- Keeps fingers from rotary knives on the side where the cut strips leave.
- Datum: a deck, directly under the knives' axis; x runs with the strips.
- Knives: 100 diameter, axis 61 above the deck, along nearly the whole width. A second row of the same size runs over them, with its axis 160.7 above the deck.
- Side walls: two steel housings, 315 apart, which end at x = 70. Each has M4 threads at x = 64, 28 and 91 above the deck.
- Strips pass 112 to 118 above the deck. A fixed bar over them has its underside at 118.5 and its outer face at x = 68.5.
- ISO 13857: no opening over 8 mm, and the knives at least 20 behind each.
- Strips carry a delicate coating and may touch the part when threaded. Dust is wiped off with alcohol.
- One a machine, 40 a year. It must come off with a screwdriver or key only.

One bent sheet can close the space between the housings: a wall with a flange at each end and one on top. Stainless 304, 1.5 thick, stands the alcohol and doesn't scratch a strip.

The wall's inner face lies at x = 53.5, 3.5 from the knives. All flanges point away from them and are 16.5 deep, so they end level with the housings and the screws are reached from outside. Holes of 5 for M4 allow for bending errors in height and depth, but not in width: if the guard were 315 wide, as wide as the space, a fold 0.3 out would keep it from going in. So it is 314.5 wide, and the screws draw its flanges against the housings.

The top flange is 111 above the deck. That leaves a slot of 7.5 under the bar, and gives the strips a smooth sill with a bend at its inner edge. From the slot's mouth the nearest knife, an upper one, is about 30 away. The sill's outer edge is a cut one, and is rounded by 0.5; with less than 0.3 it would scratch the strips that are drawn over it. The wall starts 7 above the deck; from that gap the nearest knife is about 26 away. The holes let the guard sit 0.5 high, which makes the gap 7.5. A wall that started at 8 could leave 8.5, and over 8 the knives would have to be 80 behind. The guard stands on a strip 7 thick while its screws are tightened, which keeps the slot under the bar at 7.5 too.

The end flanges stop 3.75 under the top bend, and the top flange 3.75 short of each end, so that the three folds don't collide.

CAD program (build123d, mm):

```python
"""Outfeed guard. x = 0 is the wall's inner face, 53.5 from the knives' axis; y = 0 is midway between the housings, and z = 0 is the deck. DECK_Z, KNIFE_X and HOUSING_YS are places in the whole machine."""

from build123d import *

def grid(us, vs):
    return [(u, v) for v in vs for u in us]


def both(size, middle=0):
    return (middle - size, middle + size)


SHEET_HOLE = {4: 5, 5: 6}  # wide clearance holes in sheet
THIN = 1.5
RELIEF = 2.5  # a bend relief, in sheet thicknesses
DECK_Z = 845
KNIFE_X = -55
HOUSING_W = 140
HOUSING_T = 30
HOUSING_YS = (-330, 15)
CASSETTE_GAP = HOUSING_YS[1] - HOUSING_YS[0] - HOUSING_T
OUTFEED_FOOT = 7  # the holes' play of 0.5 must not open this gap over 8
OUTFEED_PLAY = 0.5  # between the housings, for errors of the folds
SILL_EDGE = 0.5  # rounds the cut edge that the strips are drawn over
OUTFEED_X, OUTFEED_H = KNIFE_X + 53.5, 111
OUTFEED_SCREWS = grid([64], (873, 936))
CUT = Mode.SUBTRACT
UNDER = (Align.CENTER, Align.CENTER, Align.MAX)


def up(x=0, y=0, z=0, spin=0):
    return Pos(x, y, z) * Rot(0, 0, spin)


def front(x=0, y=0, z=0, spin=0):
    return Pos(x, y, z) * Rot(90, 0, 0) * Rot(0, 0, spin)


def back(x=0, y=0, z=0, spin=0):
    return up(x, y, z, 180) * front(spin=spin)


def fronts(points, y):
    return [front(x, y, z) for x, z in points]


def backs(points, y):
    return [back(x, y, z) for x, z in points]


def folded(thickness, *corners):
    """A sheet with square folds, left of the line through the corners; a third number is that fold's inside radius."""
    line = [Vector(corner[:2]) for corner in corners]
    aside = [(b - a).normalized().rotate(Axis.Z, 90) * thickness for a, b in zip(line, line[1:])]
    other = [line[0] + aside[0], *(p + a + b for p, a, b in zip(line[1:], aside, aside[1:])), line[-1] + aside[-1]]
    with BuildSketch() as sketch:
        Polygon(*line, *other[::-1], align=None)
        for k in range(1, len(line) - 1):
            radius = corners[k][2] if len(corners[k]) == 3 else thickness
            inner, outer = (other[k], line[k]) if aside[k - 1].cross(aside[k]).Z > 0 else (line[k], other[k])
            fillet(sketch.vertices().sort_by_distance(inner)[0], radius)
            fillet(sketch.vertices().sort_by_distance(outer)[0], radius + thickness)
    return sketch.sketch


def pad(sketch, z0, z1, place=Location(), mode=Mode.ADD):
    add(extrude(place * Pos(0, 0, z0) * sketch, z1 - z0, dir=Plane(place).z_dir, mode=Mode.PRIVATE), mode=mode)


def holes(places, diameter, depth):
    with Locations(*places):
        Cylinder(diameter / 2, depth, align=UNDER, mode=CUT)


reach, end, relief = KNIFE_X + HOUSING_W / 2 - OUTFEED_X, (CASSETTE_GAP - OUTFEED_PLAY) / 2, RELIEF * THIN
with BuildPart() as guard:
    pad(folded(THIN, (reach, end), (0, end), (0, -end), (reach, -end)), OUTFEED_FOOT, OUTFEED_H - relief)
    pad(folded(THIN, (reach, OUTFEED_H), (0, OUTFEED_H), (0, OUTFEED_FOOT)), *both(end - relief), front())
    fillet(guard.edges().filter_by(Axis.Y).group_by(Axis.Z)[-1].sort_by(Axis.X)[-1], SILL_EDGE)
    with Locations((KNIFE_X - OUTFEED_X, 0, -DECK_Z)):
        holes(fronts(OUTFEED_SCREWS, -end) + backs(OUTFEED_SCREWS, end), SHEET_HOLE[4], THIN)

result = guard.part
```
